Top cover of a quadcopter drone, flown in full sun. x and y run from the craft's centre, z from the floor; u runs outboard from each rotor.

- Rotors at (±125, ±130), arms at 29° to x.
- At each rotor a motor cover 33.4 across comes through, its 36 mm flange clamped from below.
- Two guard spigots, 4.7 across, pass at radius 20.5, ±30° from u. The guard stands on the top at z 140.
- 2.2 x 6.5 screws from below, heads at z 131.2, seats at z 132.5: (±22, -105), (±39, -62), (±33, 64), (±22, 112), (±88, ±110).
- The lower shell's edge nests inside the rim at z 134.2.
- Cover each leg's outboard side down to its step at z 67. The leg's face is at u 35.3 at z 108 and leans out 3.5° downward; its spine, 7.6 wide, reaches u 37.9.
- No gate mark on top.
- 50,000 a year.

Full sun calls for ASA, and a shell this wide with bosses inside is a moulding. The wall is 1.4 mm. The flat top rolls down to the rim in a quarter ellipse, which stiffens the edge without ribs.

Over each leg the skin runs on down as a tab to z 67.3, just clear of the step. The tab is a channel open inward, so the leg's spine stands inside it. It leans outward and the skirt has draft, so the tool opens straight up and down with no slides.

Twelve bosses, 4.6 mm across with 1.7 mm pilots, come down to the screw seats. The screws grip over 5.2 mm. Ten pilots run up to z 138.85, which leaves 1 mm of skin or more. At (±33, 64) the top is already rolling down, and pilots of that height would leave only some 0.4 mm, so these two end at z 138.2: that leaves 1 mm of skin, and still 0.5 mm beyond the screw's tip. Holes of 33.9 mm and about 5 mm let covers and spigots through with play.

To keep the top unmarked, the plastic enters from inside at a pad near the centre. The sprue is drilled off there, and the drill's point leaves 1.1 mm of skin.

CAD program (CadQuery, mm):

```python
"""Upper shell."""

from math import cos, radians, sin, sqrt, tan
import cadquery as cq

ROTOR_X, ROTOR_Y, ARM_ANGLE = 125, 130, 29
CORNERS = [(-1, -1), (1, -1), (1, 1), (-1, 1)]  # rotors 1 and 3 turn anticlockwise, 2 and 4 clockwise
TOP_WALL = 1.4
TOP_Z, RIM_Z, TAB_Z = 140, 133, 67.3
CEILING_Z = TOP_Z - TOP_WALL
SPRUE_Y, SPRUE_DRILL, SPRUE_PAD_D, SPRUE_PAD_H = 4, 6, 7.4, 1.3  # both shells are fed in the middle, and their sprues drilled off
NOSE_EDGE = [(0, -118, 15), (28, -119.5, 15), (54, -123.5, 14), (76, -129, 12), (94, -136, 9)]
WAIST_EDGE = [(115, -104, 7), (102, -98.5, 11), (87, -91, 13), (70, -78, 15), (53.5, -57.5, 18), (42, -28, 20), (37, 4, 20), (37.5, 32, 20), (42, 57, 19),
              (53.5, 77, 17), (73, 91.5, 14), (98, 102, 11), (114, 105.5, 7)]
TAIL_EDGE = [(93, 138.5, 9), (74, 133.5, 12), (50, 129, 14), (26, 126.5, 15), (0, 125.5, 15)]
POD_EDGE = [(41, 0, 21.5, 0, 22), (39.2, 5.2, 21.3, 2.6, 22), (34, 8.2, 20.6, 5.2, 19), (26, 11.5, 19, 8.6, 12), (17.5, 16, 14.8, 12.8, 4),
            (9.5, 20, 8, 17, 0), (0, 22, 0, 18.8, 0), (-9, 20.3, -8.5, 16.5, 0)]
SKIRT_DRAFT, TAB_LEAN = 0.7, 1.8
ARCH = [(11, RIM_Z), (21, 129), (28.5, 121.5), (33.3, 113.5), (35.3, 108)]  # u, z of the rim where it runs down into the tab
PILOT_D = 1.7
LOW_PILOT_Z = 138.2  # the two pilots at y 64 end lower, since the top already rolls down there
BOSS_D = 4.6
SEAT_Z = 132.5
SHELL_SCREWS = [(side * x, y) for x, y in ((22, -105), (39, -62), (33, 64), (22, 112), (88, -110), (88, 110)) for side in (-1, 1)]
GUARD_SCREW_R, GUARD_SCREW_ANGLE = 20.5, 30
LEG_SPLAY = 3.5
COVER_HOLE_D = 33.9


def slope(angle):
    return tan(radians(angle))


def polar(r, angle):
    return r * cos(radians(angle)), r * sin(radians(angle))


def outward(sx, sy, angle):
    """The heading of an arm that leaves the x axis by that angle."""
    return 90 - sx * 90 + sx * sy * angle


POD_PLACES = [cq.Location((sx * ROTOR_X, sy * ROTOR_Y, 0), (0, 0, 1), outward(sx, sy, ARM_ANGLE)) for sx, sy in CORNERS]
GUARD_SCREWS = [polar(GUARD_SCREW_R, side * GUARD_SCREW_ANGLE) for side in (-1, 1)]


def post(d, z0, z1, draft=0.5):
    """A round boss or core pin from its root at z0 to its tip at z1, d across at the tip."""
    root, way, high = cq.Vector(0, 0, z0), cq.Vector(0, 0, z1 - z0), abs(z1 - z0)
    return cq.Solid.makeCone(d / 2 + high * slope(draft), d / 2, high, root, way) if draft else cq.Solid.makeCylinder(d / 2, high, root, way)


def block(x0, x1, y0, y1, z0, z1, draft=0.0):
    """A box that has its size at z0 and narrows toward z1."""
    plane = cq.Plane(((x0 + x1) / 2, (y0 + y1) / 2, z0), (1, 0, 0), (0, 0, z1 - z0))
    return cq.Workplane(plane).rect(x1 - x0, y1 - y0).extrude(abs(z1 - z0), taper=draft)


def turned(*outline):
    """A body of revolution about z, from its r, z outline."""
    return cq.Workplane("XZ").polyline(outline).close().revolve(360, (0, 0, 0), (0, 1, 0))


def stations():
    """Round the whole rim: its point, where the flat top ends, the drop of the widest line, the outward normal, the lean of the skirt."""
    def spot(place, u, v):
        return cq.Vector(*(place * cq.Location((u, v, 0))).toTuple()[0])

    def pod(place):
        rows = [(u, -v, tu, -tv, drop) for u, v, tu, tv, drop in POD_EDGE[::-1]] + POD_EDGE[1:]
        along = spot(place, 1, 0) - spot(place, 0, 0)
        return [(spot(place, u, v), spot(place, tu, tv), drop, along * (drop / POD_EDGE[0][4])) for u, v, tu, tv, drop in rows]

    def edge(rows):
        return [(cq.Vector(x, y, 0), roll, 0, cq.Vector(0, 0, 0)) for x, y, roll in rows]

    def flip(p):
        return cq.Vector(-p.x, p.y, 0) if isinstance(p, cq.Vector) else p

    right = edge(NOSE_EDGE) + pod(POD_PLACES[1]) + edge(WAIST_EDGE) + pod(POD_PLACES[2]) + edge(TAIL_EDGE)
    ring = right + [tuple(map(flip, row)) for row in right[-2:0:-1]]
    found = []
    for k, (rim, top, drop, along) in enumerate(ring):
        way = (rim - ring[k - 1][0]).normalized() + (ring[(k + 1) % len(ring)][0] - rim).normalized()
        out = cq.Vector(way.y, -way.x, 0).normalized()
        if not isinstance(top, cq.Vector):
            top = rim - out * top
        found.append((rim, top, drop, out, out * slope(SKIRT_DRAFT) + along * slope(TAB_LEAN)))
    return found


STATIONS = stations()


def level(points, z):
    """A closed curve at height z through one point for each station."""
    rim = [station[0] for station in STATIONS]
    run = [0.0]
    for a, b in zip(rim, rim[1:] + rim[:1]):
        run.append(run[-1] + (b - a).Length)
    return cq.Wire.assembleEdges([cq.Edge.makeSpline([cq.Vector(p.x, p.y, z) for p in points], periodic=True, parameters=run)])


def crown(z, inset):
    """The upper shell's outline at height z, inset by a wall: a quarter ellipse from the flat top to the widest line, then a drafted skirt."""
    points = []
    for rim, top, drop, out, lean in STATIONS:
        t = min((TOP_Z - inset - z + 0.04) / (TOP_Z - RIM_Z + drop - inset), 1)
        points.append(top + (rim - out * inset + lean * (RIM_Z - z) - top) * sqrt(1 - (1 - t) ** 2))
    return points


def upper_form(inset=0.0):
    """The upper shell's outside, or with a wall as inset its inside, carried down to below the tabs."""
    depths = (0, 0.2, 0.6, 1.2, 2.1, 3.3, 4.9, 7, 9.5, 12.5, 16, 20, *range(24, 77, 4))
    return cq.Workplane(obj=cq.Solid.makeLoft([level(crown(TOP_Z - inset - d, inset), TOP_Z - inset - d) for d in depths]))


def stop_u(z):
    """The plane in which a leg lies against its tab."""
    return ARCH[-1][0] + (ARCH[-1][1] - z) * slope(LEG_SPLAY)


def under_rim():
    """All that lies under the upper shell's edge: level at the rim, arching down to the four tabs."""
    tab = (
        cq.Workplane("XZ")
        .spline(ARCH)
        .polyline([(stop_u(TAB_Z), TAB_Z), (52, TAB_Z), (58, RIM_Z + 1), (ARCH[0][0] - 4, RIM_Z + 1)], includeCurrent=True)
        .close()
        .extrude(40, both=True)
        .intersect(block(-10, 70, -28, 28, RIM_Z + 2, TAB_Z - 2, 5))
    )
    under = block(-210, 210, -200, 200, RIM_Z, 30)
    return under.cut(cq.Workplane().newObject([tab.val().moved(pod) for pod in POD_PLACES]))


def upper_room():
    # The room under the upper shell, round its bosses
    boss = turned((0, SEAT_Z), (BOSS_D / 2 - 0.3, SEAT_Z), (BOSS_D / 2, SEAT_Z + 0.3), (BOSS_D / 2 + 0.06, CEILING_Z - 0.2), (BOSS_D / 2 + 0.7, CEILING_Z + 0.5), (0, CEILING_Z + 0.5)).val()
    bosses = [boss.moved(cq.Location((x, y, 0))) for x, y in SHELL_SCREWS]
    pilots = [post(PILOT_D, SEAT_Z - 1, LOW_PILOT_Z if y == 64 else CEILING_Z + 0.25, 0).moved(cq.Location((x, y, 0))) for x, y in SHELL_SCREWS]
    return (
        upper_form(TOP_WALL)
        .union(under_rim())
        .cut(cq.Workplane().newObject(bosses))
        .union(cq.Workplane().newObject(pilots))
        .cut(post(SPRUE_PAD_D, CEILING_Z + 0.3, CEILING_Z - SPRUE_PAD_H, 10).moved(cq.Location((0, SPRUE_Y, 0))))
    )


def upper_holes():
    """A hole for each motor cover, and two for the spigots of each guard."""
    holes = [post(COVER_HOLE_D, CEILING_Z - 3, TOP_Z + 1)]
    holes += [post(BOSS_D + 0.4, CEILING_Z - 4, TOP_Z + 1).moved(cq.Location((x, y, 0))) for x, y in GUARD_SCREWS]
    return cq.Workplane().newObject([hole.moved(pod) for pod in POD_PLACES for hole in holes])


# the drill's point
drill = turned((0, -1), (SPRUE_DRILL / 2, -1), (SPRUE_DRILL / 2, 0), (0, SPRUE_DRILL / 2 * slope(31))).translate((0, SPRUE_Y, CEILING_Z - SPRUE_PAD_H - 0.2))

result = upper_form().cut(upper_room()).cut(upper_holes()).cut(drill)
```
